- Each rotor of a racing quadcopter needs a seat that passes its thrust and heat to a metal arm spar, inside a nylon pod.
- Datum: centre of the motor's face, z away from the motor, x outward from the fuselage.
- Motor: four M3 threads on a 19 mm circle, free to be set at any angle. Three 3 mm leads rise midway between two of them, 10.1 mm out. The shaft ends 0.4 mm below the face.
- Spar: 5 mm thick about y = 0, its flat foot at z 3 from x -16 to 0. Two M2.5 threads enter its -y flank at x -3.8 and -9.8, z 5.6, with screwdriver access from -y.
- Pod bore: 28.2 mm up to z 3.3, then 27.4 mm.
- Loads: 20 N along +z, 0.35 N m about z.
- Air up to 40 °C; 800 a year.

Thrust pushes along +z, so the spar's foot can simply stand on the part and the screws need not carry it. I make a 27.8 mm disc, 3 mm thick, in 6061-T6, which conducts heat well and turns easily from bar. It is then milled and drilled.

An ear 3 mm thick rises to z 8.5 along the spar's flank, and two M2.5 screws clamp it there. Over their 6 mm spacing, 0.35 N m makes a couple of 58 N, which is light for them.

One motor screw comes under the spar's foot, so all four are countersunk flush. I turn their pattern by -10 degrees. The countersinks then miss the ear by 0.75 and 0.46 mm, while at zero one would cut into it.

A 7 mm slot, open at the rim, takes the three leads. A shallow recess gives the shaft end another 1 mm.

The part in CadQuery (millimetres):

```python
"""Motor mount. A disc for the motor, with an ear that two screws clamp to the flank of the spar's foot."""

import math
import cadquery as cq

M25_CLEAR = 2.9
M3_CLEAR = 3.4
SPAR_T = 5
MOUNT_D, MOUNT_FLOOR, MOUNT_H, EAR_R, EAR_T, SHAFT_RECESS = 27.8, 3, 8.5, 13.4, 3, (8, 1)
MOTOR_PCD = 19
MOTOR_TURN = -10
COUNTERSINK_D = 6.8
LEAD_ANGLE = MOTOR_TURN + 45
LEAD_R = 10.1
LEAD_SLOT = 7
POD_SCREW_X = (-3.8, -9.8)
POD_SCREW_Z = 5.6
EAR_Y = (-SPAR_T / 2 - EAR_T, -SPAR_T / 2)


def polar(r, angle):
    return r * math.cos(math.radians(angle)), r * math.sin(math.radians(angle))


MOTOR_HOLES = [polar(MOTOR_PCD / 2, MOTOR_TURN + 90 * k) for k in range(4)]
POD_SCREWS = [(x, POD_SCREW_Z) for x in POD_SCREW_X]

r = MOUNT_D / 2
disc = (
    cq.Workplane("XY")
    .circle(r)
    .extrude(MOUNT_FLOOR)
    .faces(">Z")
    .edges()
    .chamfer(0.5)
    .cut(cq.Workplane("XY").circle(SHAFT_RECESS[0] / 2).extrude(SHAFT_RECESS[1]))
)
ear = (
    cq.Workplane("XY", origin=(0, 0, MOUNT_FLOOR))
    .circle(EAR_R)
    .extrude(MOUNT_H - MOUNT_FLOOR)
    .intersect(
        cq.Workplane("XY", origin=(-r, EAR_Y[0], 0)).box(r, EAR_T, MOUNT_H, centered=False)
    )
)
mount = (
    disc.union(ear)
    .copyWorkplane(cq.Workplane("XY", origin=(0, 0, MOUNT_FLOOR)))
    .pushPoints(MOTOR_HOLES)
    .cskHole(M3_CLEAR, COUNTERSINK_D, 90)
    .copyWorkplane(cq.Workplane("XZ", origin=(0, EAR_Y[0], 0)))
    .pushPoints(POD_SCREWS)
    .hole(M25_CLEAR, EAR_T)
)

# Open slot for the motor's leads
lead_slot = (
    cq.Workplane("XY")
    .center(*polar(r, LEAD_ANGLE))
    .slot2D(2 * (r - LEAD_R) + LEAD_SLOT, LEAD_SLOT, LEAD_ANGLE)
    .extrude(MOUNT_FLOOR)
)

result = mount.cut(lead_slot)
```
